In the gearbox of a cat toy car, this part links the middle stage to the last. All heights run along its own axis from the car's middle plane.

- It spins freely on a fixed 1.0 mm steel pin, between a boss face at 10.1 mm and a lid at 14.2 mm.
- It is driven by a 9-tooth pinion, module 0.3, shift +0.25, at 5.85 mm centres; those teeth lie between 9.95 and 11.8 mm. The step is 30:9.
- It drives a 25-tooth acetal wheel, module 0.4, shift −0.25, at 6.8 mm centres, between 11.85 and 13.85 mm. The step is 25:9.
- The pressure angle is 25° throughout.
- Beside it, on the last wheel's axis, stands a hub with a radius of 1.87 mm.
- Speed is 1,350 rpm, both ways. It passes 4.7 mN m at the current limit and 17 mN m when a paw stops the wheel.
- 400,000 are needed each year.

Wheel and pinion are one moulding, so no joint has to carry the 17 mN m shock between them. The wheel has 30 teeth of module 0.3 and is 1.4 mm wide. Its tips reach a radius of 4.76 mm, which clears the neighbouring hub by about 0.17 mm.

The 9-tooth pinion of module 0.4 takes the hardest knock: 17 / 1.8 = 9.4 N, or 34 MPa at the root over the 2 mm in mesh. PA6 is tough under such blows and runs well against the acetal wheel. Moisture softens it, so this tooth needs a test on damp parts. Shifting the profile outward by 0.25 module thickens its root, and 0.8 mm of wall is left round the bore.

That pinion is 2.5 mm long, so it covers its partner's full width. The gear as a whole has 0.1 mm of float at each end.

The bore is 1.05 mm. Three shallow dimples in the wheel's web take the gate marks, below the running face.

CAD program (CadQuery, mm):

```python
"""Second gear."""

import math
import cadquery as cq

LEAD_IN = 0.3  # at the bore's lower mouth
PRESSURE, SHIFT, BACKLASH = 25, 0.25, 0.06
PINION_TOOTH, WHEEL_TOOTH, ROOT_ROUND = (0.9, 1.4), (1.1, 1.25), 0.35  # addendum and dedendum, and the height of the round root, in modules
STAGES = ((9, 28, 0.3), (9, 30, 0.3), (9, 25, 0.4))  # pinion, wheel and module
GEAR_BORE = 1.05
RIM = 14.2
FLOAT = 0.1
SECOND_Z = (10.2, 11.6)
GATE_RING_R, GATE_DIMPLE = 2.8, (1.2, 0.25)  # three dimples in each wheel's web take the marks of its pin gates


def sin(degrees):
    return math.sin(math.radians(degrees))


def cos(degrees):
    return math.cos(math.radians(degrees))


def tan(degrees):
    return math.tan(math.radians(degrees))


def teeth(count, module, z):
    """An involute outline with round roots at height z; pinions are shifted out, and wheels in."""
    shift, (addendum, dedendum) = (SHIFT, PINION_TOOTH) if count < 17 else (-SHIFT, WHEEL_TOOTH)
    pitch = module * count / 2
    base, root, tip = pitch * cos(PRESSURE), pitch + module * (shift - dedendum), pitch + module * (shift + addendum)
    foot = root + module * ROOT_ROUND
    start = max(base, foot)
    middle = (start + tip) / 2
    thick = module * (math.pi / 2 + 2 * shift * tan(PRESSURE)) - BACKLASH / 2

    def involute(r):
        a = math.acos(min(base / r, 1))
        return math.tan(a) - a

    def at(r, side, k):
        half = math.degrees(thick / (2 * pitch) + involute(pitch) - involute(r))
        angle = 360 * k / count + side * half
        return (r * cos(angle), r * sin(angle))

    outline = cq.Workplane("XY", origin=(0, 0, z)).moveTo(*at(foot, -1, 0))
    for k in range(count):
        if start > foot:
            outline = outline.lineTo(*at(start, -1, k))
        outline = (
            outline.threePointArc(at(middle, -1, k), at(tip, -1, k))
            .lineTo(*at(tip, 1, k))
            .threePointArc(at(middle, 1, k), at(start, 1, k))
        )
        if start > foot:
            outline = outline.lineTo(*at(foot, 1, k))
        outline = outline.threePointArc(at(root, 0, k + 0.5), at(foot, -1, k + 1))
    return outline.close()


def gate_marks():
    return [(GATE_RING_R * cos(a), GATE_RING_R * sin(a)) for a in (0, 120, 240)]


def compound_gear(stage, low, middle, high):
    """The wheel of that stage and the pinion of the next."""
    (_, wheel, module), (pinion, _, next_module) = STAGES[stage : stage + 2]
    radius, deep = GATE_DIMPLE[0] / 2, GATE_DIMPLE[1]
    dimple = cq.Solid.makeCone(radius + deep * tan(30), radius, deep)
    dimples = cq.Workplane("XY", origin=(0, 0, low)).pushPoints(gate_marks()).eachpoint(lambda loc: dimple.moved(loc), True)
    return (
        teeth(wheel, module, low)
        .extrude(middle - low)
        .union(teeth(pinion, next_module, middle).extrude(high - middle))
        .faces(">Z")
        .workplane(origin=(0, 0, high))
        .hole(GEAR_BORE)
        .faces("<Z")
        .edges(cq.selectors.NearestToPointSelector((0, 0, low)))
        .chamfer(LEAD_IN)
        .cut(dimples)
    )


result = compound_gear(1, *SECOND_Z, RIM - FLOAT)
```
